Each wheel of a small amphibious vehicle is driven through a shaft with a universal joint at both ends, and this piece is the joint's inner pivot. It turns in a 4.0 mm hole, ground across a hardened steel ball of 7 mm, and holds the middle of a hardened cross pin 2 mm in diameter, at right angles to that hole; a slot 2.2 mm wide splits the ball across the middle of the hole so that the pin can swing. The ball works in a cup of 7.2 mm bore, the joint bends up to 35° and carries 2.1 N m at worst, in grease that may meet water, and eight pieces are needed a year.

The piece rocks under load inside hardened steel, where brass would run well and be the cheaper part to replace; but brass is too weak round the pin, as the sums below show. So I chose stainless steel 17-4 PH. It is turned from bar, bought aged to H1025.

The diameter is 3.94 mm, for 0.06 mm of running clearance. A length of 5.6 mm, with 0.2 mm chamfers, keeps its end corners at a radius of 3.3 mm: inside the 7 mm ball and clear of the cup.

Between the ball's slot and the chamfers, 1.5 mm of contact remains on each side, at a mean radius of 1.85 mm. The force there is 2.1 / (2 × 0.00185) = 568 N, or 568 / (1.5 × 3.94) = 96 MPa, which even brass would bear. The pin presses harder on its own hole: it twists there, so the pressure grows from nothing in the middle to 6 × 2,100 / (2 × 3.94²) = 406 MPa at the hole's mouths. With the joint bent to 35°, both pressures rise by 1 / cos 35° = 1.22, to 117 and 495 MPa. Half-hard free-cutting brass yields at about 310 MPa, so at the peak load a brass piece's hole would widen and the pin work loose. The 17-4 PH yields at about 1,000 MPa, twice the highest pressure. Steel thus rocks in steel, so the joint must never run without its grease, and the peak load is still to be tested.

The cross hole is reamed to 1.99 mm. Brass would take 1.98 mm, but steel gives way less; the 2 mm pin presses in and stays central without a clip.

The part in build123d (millimetres):

```python
"""Barrel."""

from build123d import *

CUP_D = 10
CROSS_PIN = 2
BARREL_D = 4
BARREL_L = 5.6
PIN_SEAT = CROSS_PIN - 0.01  # reamed tight, in 17-4 PH steel aged to H1025
ADD, CUT = Mode.ADD, Mode.SUBTRACT
ON_BASE = (Align.CENTER, Align.CENTER, Align.MIN)


def pin(d, start, end, mode=ADD):
    """A cylinder from one point to another."""
    way = Vector(end) - Vector(start)
    with Locations(Plane(start, z_dir=way)):
        Cylinder(d / 2, way.length, align=ON_BASE, mode=mode)


def outline(points, plane=Plane.XY):
    with BuildSketch(plane) as sketch:
        with BuildLine():
            Polyline(*points, close=True)
        make_face()
    return sketch.sketch


def turned(profile, mode=ADD):
    """Revolves (radius, z) corners about z."""
    revolve(outline(profile, Plane.XZ), Axis.Z, mode=mode)


def cross_hole(d, z=0):
    pin(d, (-CUP_D, 0, z), (CUP_D, 0, z), CUT)


BARREL = [(0, -BARREL_L / 2), (BARREL_D / 2 - 0.23, -BARREL_L / 2), (BARREL_D / 2 - 0.03, 0.2 - BARREL_L / 2),
          (BARREL_D / 2 - 0.03, BARREL_L / 2 - 0.2), (BARREL_D / 2 - 0.23, BARREL_L / 2), (0, BARREL_L / 2)]

with BuildPart() as barrel:
    turned(BARREL)
    cross_hole(PIN_SEAT)

result = barrel.part
```
